A furnace vessel stands inside a cabinet, and its pump valve must be worked from outside. This part joins the two.

- Datum: mouth of the vessel's G1/2 port, which takes a pipe 14 deep.
- The cabinet's side panel has its outer face 42.7 from the datum. Panel and heat shield each have a 32 mm hole on the port's axis.
- The ball valve has a G1/2 port tapped 14 deep, and a bore of 14. Its body is 52 long, with an upright stem at mid-length. Its lever reaches 86 from the stem and swings level through 90°, and fingers need room between lever and panel.
- The valve must end up with its stem upright, wherever the thread tightens.
- Turning the lever takes about 3 N m, an estimate. The pipe alone carries the valve.
- Full vacuum inside, warm air outside.
- 60 a year.

The valve has to stop at a chosen angle and still be tight. Taper threads do that: R1/2 at both ends wedges in the parallel ports on PTFE tape, with no shoulder to reach.

- **Stock:** S235 pipe, 21.3 outside with a 3.2 wall, turned and threaded. Its 14.9 bore is wider than the valve's 14, so it does not slow pumping.
- **Length 102:** 14 enters the vessel and 12 the valve, which leaves 76 between them. The valve then starts 33 outside the panel and its stem stands 59 out, so fingers fit behind the lever.
- **Threads:** cut over 18 at each end, 4 more than the vessel's port takes. With a taper that stopped 8.2 from each end, and the rest parallel at 20.955, the ports' own diameter, they would not wedge. So the taper of 1 in 16 runs on until it meets the 21.3 stock, 13.7 from the end; past that the thread runs out with flat crests. Tightened 1.5 to 3 turns past hand-tight, such an end goes in 11 to 13.6, so the valve may stand up to 4 further out, which does no harm.
- **Strength:** 3 N m on the 86 lever takes 35 N, at most 192 from the vessel's port. At the thread root in the port's mouth, about 18.8 across with a section of 395 mm³, that is 35 x 192 / 395 = 17 MPa.
- **Clearance:** 5.3 all round in the 32 mm holes.

The outside is painted, the threads are not.

The model, in build123d:

```python
"""Vacuum pipe, along z from its end inside the vessel's port; the port's mouth, the brief's datum, is at z = 14."""

from build123d import *

G1_2 = (20.955, 1.814)
PIPE_TAPER = 16
R1_2_GAUGE = 8.2
VACUUM_PIPE_L = 102
VACUUM_PIPE = (21.3, 3.2)
UPWARD = (Align.CENTER, Align.CENTER, Align.MIN)
RIGHT = (1, 0, 0)
UP = (0, 0, 1)
DOWN = (0, 0, -1)


def facing(way, x=0, y=0, z=0):
    """A place whose z looks that way; on an upright face its y is up."""
    return Plane((x, y, z), x_dir=RIGHT if way[2] else (-way[1], way[0], 0), z_dir=way).location


pipe = VACUUM_PIPE
length = VACUUM_PIPE_L
thread = G1_2

(outside, wall), (d, pitch) = pipe, thread
tapered = R1_2_GAUGE + PIPE_TAPER * (outside - d)  # past the gauge length to the stock, so that the ends wedge
with BuildPart() as nipple:
    with Locations(facing(DOWN, z=tapered), facing(UP, z=length - tapered)):
        Cone(outside / 2, (outside - tapered / PIPE_TAPER) / 2, tapered, align=UPWARD)
    with Locations((0, 0, length / 2)):
        Cylinder(outside / 2, length - 2 * tapered)  # the threads run out on it, 18 from each end
    chamfer(nipple.edges().group_by(Axis.Z)[0] + nipple.edges().group_by(Axis.Z)[-1], round(0.5 * pitch, 1))
    Hole(outside / 2 - wall)

result = nipple.part
```
